Design the shade of an industrial-style table lamp. Heights are below the head's tilt axis, and the shade is round about the head's vertical axis.

- It hangs from a steel neck whose round skirt, 67.4 mm inside and 69 mm outside, ends at 31.5 mm. The joint is permanent.
- The lampholder, 28 mm across, comes down through the middle to 43 mm. Its carrier, 52 mm wide, is put in from below after the shade is on.
- The bulb is 60 W. Its globe, 45 mm across, is centred at 72.5 mm and ends at 95 mm. Keep 10 mm of air round the glass, and hide the bulb from the side.
- The light should go down onto the desk.
- The lamp's post, 20 mm thick, stands 155 mm from the shade's axis. The shade tilts up to 10 degrees toward it and must stay clear.
- People take hold of the rim to aim the light.
- 3,000 a year, indoors.

The shade hangs far out on the lamp, so its mass counts. I spin it from 0.6 mm DC01 steel, which welds to the neck and stands the bulb's heat. It is black outside and white inside, as the reflector.

A flat crown about 61 mm across gives the spinning lathe's tailstock a face and sits inside the skirt. Its 54 mm hole passes the 52 mm carrier. Next comes a shoulder sloping 26 degrees, on which the skirt's edge rests all round for the weld.

From there one smooth arc runs down to the rim, about 109 mm below the tilt axis, which hides the bulb by 14 mm. The glass comes closest to the shade just below the lampholder, where the bulb's neck is about 22 mm from the crown's edge.

The rim is rolled outward into a 4.8 mm bead, which stiffens the thin edge and turns the cut edge away from fingers. It makes the shade 175 mm across, about 40 mm clear of the post at full inward tilt.

The model, in CadQuery:

```python
"""Dome."""

import cadquery as cq
from math import atan2, cos, pi, radians, sin, tan

DOME_SHEET = 0.6
SKIRT_R = 33.7
SKIRT_Z = -31.5
SHOULDER_SLOPE, DOME_R, RIM_Z, RIM_BEAD, RIM_CURL = 26, 82.5, -106.5, 2.4, 270
CROWN_R, CROWN_ROUND, CROWN_HOLE = 31.5, 4, 54  # the dome's flat top inside the neck


def polar(centre, radius, angle):
    return (centre[0] + radius * cos(angle), centre[1] + radius * sin(angle))


def dome_profile(offset):
    """The neck's skirt sits on the straight slope of the shoulder."""
    slope = radians(SHOULDER_SLOPE)
    shoulder = (SKIRT_R, SKIRT_Z - DOME_SHEET / cos(slope))
    crown_z = shoulder[1] + (SKIRT_R - CROWN_R) * tan(slope)
    crown_centre = (CROWN_R - CROWN_ROUND * tan(slope / 2), crown_z - CROWN_ROUND)

    # the bowl leaves the shoulder along its slope and ends at the rim
    dx, dz = DOME_R - shoulder[0], RIM_Z - shoulder[1]
    bowl_r = (dx**2 + dz**2) / (-2 * (dx * sin(slope) + dz * cos(slope)))
    start = pi / 2 - slope
    bowl_centre = polar(shoulder, -bowl_r, start)
    end = atan2(RIM_Z - bowl_centre[1], DOME_R - bowl_centre[0])

    # the rim curls outward
    curl_centre = polar((DOME_R, RIM_Z), RIM_BEAD, end)
    curl = radians(RIM_CURL)

    return [
        (CROWN_HOLE / 2, crown_z + offset),
        polar(crown_centre, CROWN_ROUND + offset, pi / 2),
        polar(crown_centre, CROWN_ROUND + offset, (pi / 2 + start) / 2),
        polar(crown_centre, CROWN_ROUND + offset, start),
        polar(bowl_centre, bowl_r + offset, start),
        polar(bowl_centre, bowl_r + offset, (start + end) / 2),
        polar(bowl_centre, bowl_r + offset, end),
        polar(curl_centre, RIM_BEAD - offset, end + pi + curl / 2),
        polar(curl_centre, RIM_BEAD - offset, end + pi + curl),
    ]


profile = dome_profile(0)
sheet = dome_profile(DOME_SHEET)

result = (
    cq.Workplane("XZ")
    .moveTo(*profile[0])
    .lineTo(*profile[1])
    .threePointArc(profile[2], profile[3])
    .lineTo(*profile[4])
    .threePointArc(profile[5], profile[6])
    .threePointArc(profile[7], profile[8])
    .lineTo(*sheet[8])
    .threePointArc(sheet[7], sheet[6])
    .threePointArc(sheet[5], sheet[4])
    .lineTo(*sheet[3])
    .threePointArc(sheet[2], sheet[1])
    .lineTo(*sheet[0])
    .close()
    .revolve(360, (0, 0, 0), (0, 1, 0))
)
```
